We need the piece that spreads a robot stand's load on a concrete floor. Take its centre as datum. Four mild steel legs, 100 mm square, stand on it with their centres at ±450 mm both ways, and never come off. Above them is a square platform whose edge lies 510 mm from the centre.

M20 bonded anchors hold it down, with 37 mm washers. The installer drills and tightens them from straight above, with the stand already in place. In an emergency stop one anchor may pull 10 kN. Stay within 1.4 m square. It works indoors, in oil mist. 3,000 a year.

The anchors decide the size. To be reached from above they must lie outside the platform's edge at 510 mm, so I put four 24 mm holes at ±560 mm one way and ±410 mm the other. There each hole stands beside a leg, and the plate bends over only 60 mm. With 50 mm left to the edge, the plate is 1,220 mm square.

At 10 kN the bending is 10,000 × 60 = 600,000 N mm. Over a 100 mm strip, 20 mm thick, that is 90 MPa, which S235 bears easily. The same steel welds to the legs without special care.

The outline and holes are laser cut in one go, with 10 mm corners, and nothing needs machining. The plate is painted together with the welded stand.

CAD program (build123d, mm):

```python
"""Floor plate."""

import math
from collections import namedtuple
from functools import cache
from build123d import *

X, Y, Z = Vector(1, 0, 0), Vector(0, 1, 0), Vector(0, 0, 1)
Cut = namedtuple("Cut", "kind out spots d depth cored sealing", defaults=[0, False])


def ring(axis, centre, radius, angles):
    """Points on a circle; angles count from X (from Y about the X axis)."""
    u, v = (Y, Z) if abs(axis.X) else (X, Z) if abs(axis.Y) else (X, Y)
    return [Vector(centre) + (u * math.cos(math.radians(a)) + v * math.sin(math.radians(a))) * radius for a in angles]


def toward(out, origin=(0, 0, 0), turn=0):
    """A place with its z along out, and its x at the angle turn, counted as in ring()."""
    across = ring(out, (0, 0, 0), 1, [turn])[0] if max(map(abs, out)) > 0.9999 else None
    return Plane(origin=Vector(origin), x_dir=across, z_dir=out).location


LEAD_IN = 0.5
SEAL_LEAD_IN = (2 * math.tan(math.radians(30)), 2)
PITCH = {3: 0.5, 4: 0.7, 5: 0.8, 6: 1, 8: 1.25, 10: 1.5, 12: 1.75, 16: 2, 20: 2.5, 24: 3}
TAP_DRILL = {3: 2.5, 4: 3.3, 5: 4.2, 6: 5, 8: 6.8, 10: 8.5, 12: 10.2, 16: 14, 20: 17.5, 24: 21}
CLEAR = {3: 3.4, 4: 4.5, 5: 5.5, 6: 6.6, 8: 9, 10: 11, 12: 13.5, 16: 17.5, 20: 24}
FLOOR_W = 1220
FLOOR_T = 20
ANCHORS = [(x, y, FLOOR_T) for x in (-410, 410) for y in (-560, 560)]


def rounded(corners, radius=0):
    """A face through corners (u, v), or (u, v, radius) where one is rounded."""
    points, stops = [Vector(c[0], c[1]) for c in corners], []
    for k, (corner, p) in enumerate(zip(corners, points)):
        r = corner[2] if len(corner) > 2 else radius
        a, b = (points[k - 1] - p).normalized(), (points[(k + 1) % len(points)] - p).normalized()
        half = math.radians(a.get_angle(b)) / 2
        stops.append([p + a * (r / math.tan(half)), p + (a + b).normalized() * (r / math.sin(half) - r), p + b * (r / math.tan(half))] if r else [p])
    return joined(stops)


def joined(stops):
    """A face through single points and three-point arcs, with straights between them."""
    edges = []
    for stop, following in zip(stops, stops[1:] + stops[:1]):
        if len(stop) == 3:
            edges.append(Edge.make_three_point_arc(*stop))
        if (stop[-1] - following[0]).length > 1e-6:
            edges.append(Edge.make_line(stop[-1], following[0]))
    face = Face(Wire(edges))
    return face if face.normal_at().Z > 0 else -face


def oblong(width, height, radius=0, at=(0, 0)):
    return rounded([(at[0] + a * width / 2, at[1] + b * height / 2) for a, b in ((-1, -1), (1, -1), (1, 1), (-1, 1))], radius)


def disc(d, at=(0, 0)):
    return Face(Wire.make_circle(d / 2, Plane((*at, 0))))


def spun(corners, place=Location()):
    return place * Solid.revolve(Plane.XZ.location * rounded(corners), 360, Axis.Z)


def drilled_depth(cut):
    """How deep the drill's full diameter goes for a thread or a reamer."""
    return cut.depth + (3 * PITCH[cut.d] if cut.kind == "tap" else 2)


def pilot(cut):
    return TAP_DRILL[cut.d] if cut.kind == "tap" else cut.d - 0.2


def swept(cut):
    """The room that a machined feature takes."""
    r, depth, point = cut.d / 2, cut.depth, math.tan(math.radians(20))
    if cut.kind in ("track", "slot"):
        ends = [(Vector(a), Vector(b)) for a, b in zip(cut.spots, cut.spots[1:])]
        return [Solid.extrude(Plane((a + b) / 2, b - a, cut.out).location * oblong((b - a).length + cut.d, cut.d, r), cut.out * (depth + 1 if cut.kind == "track" else -depth)) for a, b in ends]
    if cut.kind in ("tap", "ream"):
        core, deep = pilot(cut) / 2, drilled_depth(cut)
        corners = [(0, 0), (r, 0), (r, -depth), (core, -depth), (core, -deep), (0, -deep - core * point)]
    elif cut.kind == "drill":
        corners = [(0, 0), (r, 0), (r, -depth), (0, -depth - r * point)]
    elif cut.kind == "seat":
        rise, run = SEAL_LEAD_IN if cut.sealing else (LEAD_IN, LEAD_IN)
        corners = [(0, 0), (r + rise, 0), (r, -run), (r, -depth), (0, -depth)]
    else:
        inner, height = 0 if cut.kind == "face" else cut.cored / 2, -depth if cut.kind == "back" else depth + 1
        corners = [(inner, 0), (r, 0), (r, height), (inner, height)]
    return [spun(corners, toward(cut.out, p)) for p in cut.spots]


def machine(*cuts):
    for small in (False, True):
        if rooms := [room for cut in cuts if (cut.kind in ("drill", "tap", "ream")) == small for room in swept(cut)]:
            add(rooms, mode=Mode.SUBTRACT)


def floor_flat():
    return flat(oblong(FLOOR_W, FLOOR_W, 10), *[disc(CLEAR[20], p[:2]) for p in ANCHORS])


@cache
def make_floor_plate():
    return plate(floor_flat(), FLOOR_T)


def flat(outline, *holes):
    """An outline less its holes: faces, or the screws of a thread pattern."""
    with BuildSketch() as sketch:
        add(outline)
        for hole in holes:
            add([disc(CLEAR[hole.d], tuple(Vector(p))[:2]) for p in hole.spots] if isinstance(hole, Cut) else hole, mode=Mode.SUBTRACT)
    return sketch.sketch.face()


def plate(face, thick, *cuts):
    with BuildPart() as piece:
        extrude(face, thick, dir=Z)
        machine(*cuts)
    return piece.part


result = make_floor_plate()
```
